Design the small gear, 200,000 a year, through which a toy car's flywheel is spun up, at 8.7 mN m and up to 12,700 rpm. Heights are measured down from the flywheel's underside, against which the gear is pressed: the shaft has a 1.6 mm knurled seat down to 4.1, and a bearing cup opens at 4.6. The driving wheel is acetal, 9.0 away, from 2.3 to 3.9, with 36 teeth of module 0.4, 20 degrees, a shift of −0.6 and a tip radius of 7.46, its teeth thinned by 0.1 at the pitch circle for backlash; it must give 4 to 1, the shaft may rise 0.4 and the wheel drop 0.1, and the gear is lowered into place through a 5.7 mm hole.

Four to one against 36 teeth means nine teeth. Unshifted, they would be undercut at the root, since 20-degree teeth need about 0.47 of shift at this count. A shift of +0.6 covers that and matches the wheel's −0.6.

The gear is moulded in nylon, which wears well against acetal. The force is only about 5 N (8.7 mN m over 1.8). The teeth are 3.2 long, so at least 1.3 of the wheel's 1.6 face stays in mesh when all the float is taken up.

The weak place is the ring between bore and tooth root, only 0.6 thick. The plain interference is therefore just 0.01, and the shaft's knurl carries the torque. A collar, 4.9 across and 0.9 high, bears on the flywheel and stiffens the upper end. It passes the 5.7 hole with 0.4 a side.

The part in CadQuery (millimetres):

```python
"""Flywheel pinion. z = 0 is its lower end, 4.1 below the flywheel's underside, and z points up."""

from math import acos, cos, degrees, pi, radians, sin, tan
import cadquery as cq

LEAD_IN = 0.3
KNURL_PRESS = 0.01
AXLE_Y = 9
MODULE = 0.4
PRESSURE_ANGLE = 20
SHIFT = 0.6
TIP_CLEARANCE = 0.15
PINION_TEETH = 9
PINION_TIP_R, SPUR_TIP_R = 2.38, 7.46
FLYWHEEL_Z, ROTOR_PINION_Z = 14.3, 10.2
COLLAR_D, COLLAR_H = 4.9, 0.9
SHAFT_D = 1.6


def bore(diameter, mouth, floor, lead_in=LEAD_IN):
    """A hole along z that has this diameter at its floor, with a chamfer at its mouth."""
    way = 1 if floor > mouth else -1
    r = diameter / 2
    return (
        cq.Workplane("XZ")
        .polyline([(0, mouth), (r + lead_in, mouth), (r, mouth + way * lead_in), (r, floor), (0, floor)])
        .close()
        .revolve(360, (0, 0, 0), (0, 1, 0))
    )


def tooth_ring(teeth, base_r, tip_r, root_r, flank, turn):
    """A ring of teeth with round roots. flank gives half a tooth's angle at a radius; the first tooth points along turn."""
    def at(radius, angle):
        return radius * cos(radians(angle)), radius * sin(radians(angle))

    step, half = 360 / teeth, flank(base_r)
    foot_r = root_r / (1 - 0.8 * sin(radians(step / 2 - half)))
    middle_r = (2 * base_r + tip_r) / 3
    outline = cq.Workplane("XY").moveTo(*at(foot_r, turn - half))
    for middle in (turn + k * step for k in range(teeth)):
        # One arc stands for each involute flank
        outline = (
            outline.lineTo(*at(base_r, middle - half))
            .threePointArc(at(middle_r, middle - flank(middle_r)), at(tip_r, middle - flank(tip_r)))
            .lineTo(*at(tip_r, middle + flank(tip_r)))
            .threePointArc(at(middle_r, middle + flank(middle_r)), at(base_r, middle + half))
            .lineTo(*at(foot_r, middle + half))
            .threePointArc(at(root_r, middle + step / 2), at(foot_r, middle + step - half))
        )
    return outline.close()


def spur_outline(teeth, shift, tip_r, mate_tip_r, backlash, turn):
    alpha, pitch_r = radians(PRESSURE_ANGLE), MODULE * teeth / 2
    base_r = pitch_r * cos(alpha)
    half = (MODULE * (pi / 2 + 2 * shift * tan(alpha)) - backlash) / (2 * pitch_r) + tan(alpha) - alpha

    def flank(radius):
        roll = acos(base_r / radius)
        return degrees(half - tan(roll) + roll)

    return tooth_ring(teeth, base_r, tip_r, AXLE_Y - mate_tip_r - TIP_CLEARANCE, flank, turn)


length = FLYWHEEL_Z - ROTOR_PINION_Z
collar = cq.Workplane("XY", origin=(0, 0, length - COLLAR_H)).circle(COLLAR_D / 2).extrude(COLLAR_H)

result = (
    spur_outline(PINION_TEETH, SHIFT, PINION_TIP_R, SPUR_TIP_R, 0, -90)
    .extrude(length - COLLAR_H)
    .union(collar)
    .cut(bore(SHAFT_D - KNURL_PRESS, length, 0))
)
```
